- Common positive conductor of a battery module: two battery strings and a charger feed it, two outlet fuses draw from it.
- Datum: midway between the fuses; x across, y up.
- M5 terminals: strings at x ±42, 30 A each; fuses at x ±12; charger lead at x 0, y -19, 3.6 A.
- Up to 60 A can pass from one fuse to the other, from a chained module. Limit 3.5 A/mm² at the weakest section.
- An insulating block supports it along y 0 and takes 2.9 mm screws at x ±27. The terminals' nuts are tightened with the bar in place.
- Bare steel lies 31.8 below y 0. A bare steel flange, 30.6 below y 0, starts 2.7 beyond the bar's face on the stud side. Keep 5 mm from both.
- Enclosed indoor air, ring lugs bolted on. 4,000 a year.

Current sets the section. I take copper 14 mm wide and 2 mm thick. Beside a 5 mm stud hole (14 - 5) x 2 = 18 mm² is left, and even if the full 60 A passed there it would be 3.3 A/mm².

The strip is 98 mm long, with the string terminals near its ends and the fuses between them, so each string's 30 A reaches its nearer fuse by a short path. For the charger a tab of the same width drops from the middle to y -26, which leaves 5.8 mm to the steel below. The flange is 4.6 mm lower than the tab and 2.7 mm beyond its face, so √(4.6² + 2.7²) = 5.3 mm away. The tab's width is for the ring lug's seat; 3.6 A would need far less.

Self-clinching M5 studs press into the five holes, so no one has to hold a bolt head behind the bar. They must be the small-headed kind: the holes lie 7 mm from the edge, and ordinary ones ask for about 7.2 mm. Two 3.1 mm holes fit their 2.9 mm screws closely and keep the bar from turning under a spanner.

The outline is flat and simple, so it is laser cut without a die, deburred, and tinned to keep the lug contacts from oxidising. Corners are rounded to 2 mm.

The model, in FreeCAD:

```python
"""Plus bar."""

import FreeCAD as App
import Part
from FreeCAD import Vector

M5 = 5
TAPPING_CLEAR = 3.1
BAR_W = 14
BAR_T = 2
FUSE_X = 12
LUG_X = 42
CHARGE_DROP = 19
LINK_X = (FUSE_X + LUG_X) / 2
PLUS_STUDS = [(-LUG_X, 0), (0, -CHARGE_DROP), (LUG_X, 0)]
BOTH = (-1, 1)
studs = PLUS_STUDS + [(hand * FUSE_X, 0) for hand in BOTH]
screws = [(hand * LINK_X, 0) for hand in BOTH]

bar = Part.makeBox(2 * LUG_X + BAR_W, BAR_W, BAR_T, Vector(-LUG_X - BAR_W / 2, -BAR_W / 2, 0))
leg = Part.makeBox(BAR_W, BAR_W + CHARGE_DROP, BAR_T, Vector(-BAR_W / 2, -CHARGE_DROP - BAR_W / 2, 0))
copper = bar.fuse(leg).removeSplitter()

corners = [e for e in copper.Edges if e.BoundBox.ZLength > BAR_T / 2]
copper = copper.makeFillet(BAR_T, corners)

holes = [Part.makeCylinder(M5 / 2, BAR_T + 2, Vector(x, y, -1)) for x, y in studs]
holes += [Part.makeCylinder(TAPPING_CLEAR / 2, BAR_T + 2, Vector(x, y, -1)) for x, y in screws]
copper = copper.cut(holes)

result = copper
Part.show(result)
```
